A servo rotor's magnets and sheet stack need closing at each end by a ring that also gives up metal for balancing, so that the rotor runs smoothly at 5000 rpm. It is pressed on a knurled shaft seat 20.03 mm across, lies flat against the steel sheets, covers the ends of magnets that reach 19.1 mm from the axis, and supports the end of a thin glued band with a 38.4 mm bore. There are 4.3 mm of length before the next part on the shaft, the rotor may reach 115 °C, and 10,000 rings are needed a year.

Steel would carry flux from one magnet to the next across their ends, so the ring is aluminium. 6061-T6 cuts cleanly, both on the lathe and when the rotor is balanced.

The outside is 38.2 mm, which leaves 0.1 mm all round for the band's glue and reaches as far out as the magnets. The bore is 20 mm and grips the knurl by 0.03 mm when cold. At 115 °C aluminium has outgrown the steel by 0.023 mm and only 0.007 mm of grip is left, so the bore is turned to 20 mm +0/-0.02, never over.

At 3 mm thick the ring weighs 6.7 g and adds little inertia, yet it has depth for correction. A 5 mm flat-bottomed pocket, plunged with an end mill 2 mm deep and 15 mm off the axis, removes 1.6 g mm, and the steel core stays untouched under 1 mm of aluminium. A common drill must not be used: at that depth its 1.5 mm point would go through the ring into the core. All edges have a 0.3 mm chamfer, which leads the ring onto the shaft and into the band. It is parted off round bar and faced to thickness; both ends use the same ring.

The model, in CadQuery:

```python
"""End ring. Closes the rotor stack, carries the band and takes the balancing cuts."""

import cadquery as cq

RING_EDGE = 0.3
CORE_BORE = 20
BAND_D, BAND_T, BAND_GLUE, END_RING_T = 39, 0.3, 0.1, 3
END_RING_D = BAND_D - 2 * (BAND_T + BAND_GLUE)

result = (
    cq.Workplane("XY")
    .circle(END_RING_D / 2)
    .circle(CORE_BORE / 2)
    .extrude(END_RING_T)
    .faces("<Z or >Z")
    .edges()
    .chamfer(RING_EDGE)
)
```
